Please design the body of the press's hand pump. It bolts to the oil reservoir. Positions are (right, forward, up) in mm from a point on the mounting face.

- Reservoir: suction (0, 0, -28), valve returns (-18, 0, 0) and (18, 0, 0). M12 bolts at (±55, 0, -39), (55, 0, 49), (-46, 0, 49).
- Plunger: 12.7 mm, upright at (0, 42). Neck ring and 22.25 mm packing fill 130 to 142 up, under an M24 x 1.5 gland.
- Release rod: M14 x 1.5, from the left at (72 forward, 0 up), with equal packing and gland.
- Delivery: R3/8, from the right, same axis.
- Leak drain: R1/8, right, 119 up.
- Handle link: 12 mm thick, 10 mm pin at (-57.4, 42, 86.5), pulling up with 7 kN.
- Valves: 9.5 mm balls for inlet, outlet and release; a relief poppet on a 2 mm seat, opening at 455 bar, its setting out of reach in use.

Mineral oil, 0 to 40 °C, 200 a year.

Ductile iron suits a body that holds 455 bar and also takes the handle's pull. It is sand cast solid, parted along the front of its 20 mm flange. Every oil way is a straight hole drilled from outside, so no cores are needed.

**Valves.** The inlet ball sits at the foot of the plunger bore and the outlet ball in front of it. Delivery, release and relief meet in one cross passage 72 mm forward. The relief chamber opens in the mounting face, so the reservoir covers its setting screw.

**Tower.** At 42 mm wide it leaves 14.6 mm round the bore. The plain wall sees 45.5 x (21² + 6.35²)/(21² - 6.35²) = 55 MPa. Crossing holes raise this locally, so the first bodies need a pressure test. The drain meets the bore below the packing, which therefore holds back no pressure.

**Link.** A web 38 mm thick has a 12.5 mm slot. The thinner cheek is 9.75 mm, and 56% of the pull bears on it with 3900/(9.75 x 10) = 40 MPa.

The model, in CadQuery:

```python
"""Pump body. From the brief's point on the mounting face, x runs right, y backward (forward is -y) and z up."""

from math import cos, radians, sin, sqrt, tan
import cadquery as cq

DRAFT = 2
POINT = 1 / tan(radians(59))  # height of a drill's point for each mm of radius
PIPE_1_8 = (9.73, 0.907)
PIPE_3_8 = (16.66, 1.337)
PAD_W = 146
PUMP_T, PUMP_TOP, PUMP_FOOT, PUMP_KEEL = 20, 64, -56, -63
PLUNGER_Y, VALVE_Y, WEB_Y, NOSE_Y = -42, -72, -58, -101
TOWER_D, TOWER_H, WEB_H, VALVE_LEFT, VALVE_RIGHT = 42, 158, 100, -80, 42
PUMP_BOLTS = [(-55, -PUMP_T, -39), (55, -PUMP_T, -39), (55, -PUMP_T, 49), (-46, WEB_Y, 49)]
PUMP_BORE = 12.7
PASSAGE = 6
BALL_D = 9.5
WEEP_Z = 119
SUCTION_Z, RETURN_X, RELIEF_X = -28, -18, 18
INLET_Z, OUTLET_Y, OUTLET_D, RELEASE_X, RELEASE_D, RELEASE_THREAD = -15, -57, 11.5, -13, 12.5, (14, 1.5)  # valve chambers
BALL_RISE = sqrt(BALL_D ** 2 - PASSAGE ** 2) / 2
INLET_BALL = INLET_Z - (PUMP_BORE - PASSAGE) / 2 * POINT + BALL_RISE
INLET_LIFT = 2
STOP_D = 4
STOP_Z = INLET_BALL + BALL_D / 2 + INLET_LIFT + STOP_D / 2
RELIEF_Y = -56
RELIEF_SEAT = 2
GLAND_THREAD = (24, 1.5)
GLAND_L = 27
GLAND_HEAD = 8
PACKING_D = 22.25
PACKING_L = 9
RING_T = 3
TOP_GLAND_IN = 16
SIDE_GLAND_IN = 24
BOX_PLAIN = 3
BOX_L = PACKING_L + RING_T
RELEASE_FROM = VALVE_LEFT + SIDE_GLAND_IN + BOX_L
EYE_Z = TOWER_H - TOP_GLAND_IN + GLAND_L + GLAND_HEAD
EYE_H = 28
LINK_L = 136
LINK_SLOT_X = -38
LINK_SLOT_DEPTH = 32
LEVER, LEVER_ANGLE = 60, 17
PIVOT_B = cq.Vector(0, PLUNGER_Y, EYE_Z + EYE_H)
PIVOT_A = PIVOT_B + cq.Vector(-LEVER * cos(radians(LEVER_ANGLE)), 0, LEVER * sin(radians(LEVER_ANGLE)))
PIVOT_C = PIVOT_A - cq.Vector(0, 0, LINK_L)
PIVOT_D = 10
PIVOT_GRIP = 38
FORK_SLOT = 12.5
LEAK_FROM = (TOWER_D / 2 + 0.5, PLUNGER_Y, WEEP_Z)
X, Y, Z = cq.Vector(1, 0, 0), cq.Vector(0, 1, 0), cq.Vector(0, 0, 1)


def hole(at, along, d, depth, tap=None, tap_depth=None):
    return {"at": cq.Vector(at), "along": along, "d": d, "depth": depth, "tap": tap, "tap_depth": tap_depth}


PUMP_BACK = [hole((x, 0, z), -Y, 13, 2 - y) for x, y, z in PUMP_BOLTS]
PUMP_BACK += [hole((0, 0, SUCTION_Z), -Y, 8, 3 - PLUNGER_Y), hole((RETURN_X, 0, 0), -Y, 7, -VALVE_Y)]
PUMP_PIVOT = [hole((PIVOT_C.x, -PUMP_T, PIVOT_C.z), -Y, PIVOT_D, PIVOT_GRIP + 3)]
PUMP_TOWER = [hole((0, PLUNGER_Y, TOWER_H), -Z, PUMP_BORE, TOWER_H - INLET_Z), hole((0, PLUNGER_Y, INLET_Z), -Z, PASSAGE, INLET_Z - SUCTION_Z)]
PUMP_PORTS = [hole((0, NOSE_Y, 0), Y, 15, 17, PIPE_3_8, 14), hole((0, NOSE_Y, 0), Y, OUTLET_D, OUTLET_Y - NOSE_Y), hole((0, NOSE_Y, 0), Y, PASSAGE, PLUNGER_Y - NOSE_Y),
              hole((VALVE_RIGHT, VALVE_Y, 0), -X, 15, 19, PIPE_3_8, 15), hole((VALVE_RIGHT, VALVE_Y, 0), -X, PASSAGE, VALVE_RIGHT),
              hole(LEAK_FROM, -X, 8.6, 11, PIPE_1_8, 9), hole(LEAK_FROM, -X, 3, 19)]
PUMP_RELEASE = [hole((RELEASE_FROM, VALVE_Y, 0), X, RELEASE_D, RELEASE_X - RELEASE_FROM, RELEASE_THREAD, 21), hole((RELEASE_X, VALVE_Y, 0), X, PASSAGE, -RELEASE_X)]
PUMP_RELIEF = [hole((RELIEF_X, 0, 0), -Y, RELEASE_D, -RELIEF_Y, RELEASE_THREAD, 21), hole((RELIEF_X, RELIEF_Y, 0), -Y, RELIEF_SEAT, RELIEF_Y - VALVE_Y)]
PUMP_STOP = [hole((0, 0, STOP_Z), -Y, 8.6, 11, PIPE_1_8, 9), hole((0, 0, STOP_Z), -Y, STOP_D + 0.1, -PLUNGER_Y)]
GLAND_BOXES = [(cq.Vector(0, PLUNGER_Y, TOWER_H), Z, TOP_GLAND_IN), (cq.Vector(VALVE_LEFT, VALVE_Y, 0), -X, SIDE_GLAND_IN)]  # mouth, way out, gland's depth


def drill(body, holes):
    for h in holes:
        at, along, r = h["at"], h["along"], h["d"] / 2
        body = body.cut(cq.Solid.makeCylinder(r, h["depth"], at, along))
        body = body.cut(cq.Solid.makeCone(r, 0, r * POINT, at + along * h["depth"], along))
        if h["tap"]:
            body = body.cut(cq.Solid.makeCylinder(h["tap"][0] / 2, h["tap_depth"], at, along))
    return body


def rounds(body, at, along, *steps):
    """Cut steps of (diameter, length) from a point inward."""
    for d, length in steps:
        body = body.cut(cq.Solid.makeCylinder(d / 2, length, at, along))
        at = at + along * length
    return body


def pump_outline():
    points = [(-PAD_W / 2, PUMP_FOOT), (0, PUMP_KEEL), (PAD_W / 2, PUMP_FOOT), (PAD_W / 2, PUMP_TOP), (-PAD_W / 2, PUMP_TOP)]
    return cq.Sketch().polygon(points + points[:1]).vertices().fillet(14)


def pump_casting():
    """Parted on the front of the flange; tower and valve boss run back to it with draft."""
    lean, tower = tan(radians(DRAFT)), -PLUNGER_Y - PUMP_T

    def arch(plane, r, height):
        return (
            cq.Workplane(plane)
            .moveTo(r, height + r * lean)
            .threePointArc((0, height + r), (-r, height + r * lean))
            .lineTo(-r - height * lean, 0)
            .lineTo(r + height * lean, 0)
            .close()
            .val()
        )

    flange = cq.Workplane("XZ", origin=(0, -PUMP_T, 0)).placeSketch(pump_outline()).extrude(-PUMP_T, taper=DRAFT)
    web = (  # the web that carries the link
        cq.Workplane("XZ", origin=(-PAD_W / 4, -PUMP_T, (WEB_H - 10) / 2))
        .placeSketch(cq.Sketch().rect(PAD_W / 2, WEB_H + 10).vertices().fillet(8))
        .extrude(-WEB_Y - PUMP_T, taper=DRAFT)
    )
    plunger_tower = cq.Solid.makeLoft(
        [arch(cq.Plane((0, -PUMP_T, z), -X, Z + Y * tilt), r, h) for z, r, h, tilt in
         ((PUMP_FOOT + 2, 7, 6, lean), (SUCTION_Z - 6, TOWER_D / 2, tower, 0), (TOWER_H, TOWER_D / 2, tower, 0))], True)
    valve_boss = cq.Solid.makeLoft(
        [arch(cq.Plane((x, -PUMP_T, 0), Z, X), r, -VALVE_Y - PUMP_T) for x, r in
         ((VALVE_LEFT, 20), (VALVE_LEFT + 8, 20), (-12, 28), (12, 28), (VALVE_RIGHT - 6, 21), (VALVE_RIGHT, 21))], True)
    return (
        flange.union(web)
        .union(cq.Workplane(obj=plunger_tower))
        .union(cq.Workplane(obj=valve_boss))
        # where the tower rises out of the valve boss
        .edges(cq.selectors.BoxSelector((-22, PLUNGER_Y - TOWER_D / 2 - 1, 15), (22, -PUMP_T - 1, 35)))
        .fillet(2)
        # the plug's boss
        .union(cq.Workplane(obj=cq.Solid.makeCone(14, 21, 18, cq.Vector(0, NOSE_Y, 0), Y)))
    )


body = pump_casting()
for mouth, out, depth in GLAND_BOXES:
    body = rounds(body, mouth, -out, (GLAND_THREAD[0], depth - BOX_PLAIN), (PACKING_D, BOX_PLAIN + BOX_L))
link_slot = (
    cq.Workplane("YZ", origin=(LINK_SLOT_X, PLUNGER_Y, WEB_H))
    .slot2D(2 * LINK_SLOT_DEPTH, FORK_SLOT, 90)
    .extrude(VALVE_LEFT)
)
body = body.cut(link_slot)
body = drill(body, PUMP_BACK + PUMP_PIVOT + PUMP_TOWER + PUMP_PORTS + PUMP_RELEASE + PUMP_RELIEF + PUMP_STOP)

result = body
```
